Lifting this lever's lower tip through 60 degrees unlocks an enclosure door, one per door and 3,000 a year; the hand needs under 80 N, but the raised tip must be sized for a careless 150 N. From the handle's middle on the door's face, given as height and distance out, it carries removable 4 mm cross pins at 87.5 and 13 mm for a slider 25.6 mm wide, at 52 and 18 mm for two 2 mm links 10.8 mm either side of centre, and at −115 and 10.5 mm for a latch. It closes over a housing 36 mm wide with a rim 6 mm out and a round end at −140 mm, under a cap that begins at 95 mm, and over a lock with a 29 mm wide base and a 16.5 mm insert at −82 mm that ends 30 mm out; nothing may stand out over 35 mm, and it gets hosed.

The lever has to be stiff, hollow and shaped for the hand, so it is moulded in PA6-GF30 as an inverted trough with 2.5 mm walls. Its bowed back rises to 31 mm.

It is worst loaded just below the links' pin. There 150 N × 186 mm = 28 Nm acts on a section of about 470 mm³, which makes 60 MPa. I allow 66, so 2 mm walls would be too thin.

Pads thicken the walls at all three pins. The 4 mm holes run through both sides, so the pins can be driven out. Two cheeks under the roof keep the links from drifting inward.

The heel is rounded to 6.8 mm about the slider's pin, so it turns without digging into the housing. The rim stays 0.2 mm above the housing's. An 18 mm hole clears the insert by 0.75 mm all round, and the hollow fits over the lock's base with about 0.5 mm each side, which centres the closed lever.

The part in CadQuery (millimetres):

```python
"""Lever."""

import cadquery as cq

FINE_DRAFT = 0.6
ROOT_R = 0.6
PLAY = 0.2
HANDLE_L = 280
HANDLE_W = 36
SIDE_DRAFT = 2
EDGE_R = 1.5
CROWN_Y, CROWN_Z, CROWN_R = -45, 31, 855
LOCK_Y = -82
INSERT_D = 16.5
WALL = 2.5
BASE_Z = 1
RIM_Z = 6
PIVOT = (87.5, 13)
KNEE = (52, 18)
PIN_D = 4
LINK_X = 10.8
PLATE_T = 2
LINK_GAP, CHEEK_T = PLATE_T + 2 * PLAY, 2.2
LATCH_Y = -33
LATCH_Z = 10.5
LEVER_PINS = [PIVOT, KNEE, (LOCK_Y + LATCH_Y, LATCH_Z)]


def crown(below=0):
    """All that lies under the handle's bowed front, lowered by so much."""
    return (
        cq.Workplane("YZ")
        .center(CROWN_Y, CROWN_Z - CROWN_R)
        .circle(CROWN_R - below)
        .extrude(2 * HANDLE_W, both=True)
    )


def handle_body():
    """The outer shape that housing, cap and lever share."""
    return (
        cq.Workplane("XY", origin=(0, 0, BASE_Z))
        .slot2D(HANDLE_L, HANDLE_W, 90)
        .extrude(CROWN_Z, taper=SIDE_DRAFT)
        .intersect(crown())
        .faces(">Z")
        .edges()
        .fillet(EDGE_R)
    )


def lever_room():
    """The lever's hollow, less the pads that carry its pins."""
    pad = cq.Sketch().rect(8.8, 11).vertices().fillet(3)
    outline = (
        cq.Sketch()
        .slot(HANDLE_L - HANDLE_W, HANDLE_W - 2 * WALL, 90)
        .push([(x, y) for y, _ in LEVER_PINS for x in (-HANDLE_W / 2, HANDLE_W / 2)])
        .face(pad, mode="s")
        .reset()
    )
    return (
        cq.Workplane("XY", origin=(0, 0, BASE_Z))
        .placeSketch(outline)
        .extrude(CROWN_Z, taper=SIDE_DRAFT)
        .intersect(crown(WALL))
        .faces(">Z")
        .edges()
        .fillet(ROOT_R)
    )


rim = RIM_Z + PLAY
heel = PIVOT[1] - rim
end = PIVOT[0] + heel
side = (
    cq.Sketch()
    .polygon([
        (-HANDLE_L, rim),
        (end, rim),
        (end - 0.5, CROWN_Z + 1),
        (-HANDLE_L, CROWN_Z + 1),
        (-HANDLE_L, rim),
    ])
    .vertices(">X")
    .fillet(heel)
    .reset()
)

# cheeks that keep the links out by the pads
cheeks = (
    cq.Workplane("YX", origin=(0, KNEE[0], KNEE[1] + 6))
    .rarray(1, 2 * LINK_X - LINK_GAP - CHEEK_T, 1, 2)
    .slot2D(11, CHEEK_T)
    .extrude(11, taper=FINE_DRAFT)
)

lock_hole = cq.Workplane("XY").center(0, LOCK_Y).circle(INSERT_D / 2 + 0.75).extrude(2 * CROWN_Z)

# through both walls, so that the black pins can be driven out
pin_holes = cq.Workplane("YZ").pushPoints(LEVER_PINS).circle(PIN_D / 2).extrude(HANDLE_W, both=True)

lever = (
    handle_body()
    .intersect(cq.Workplane("YZ").placeSketch(side).extrude(HANDLE_W, both=True))
    .cut(lever_room())
    .union(cheeks)
    .cut(lock_hole)
    .cut(pin_holes)
)

result = lever
```
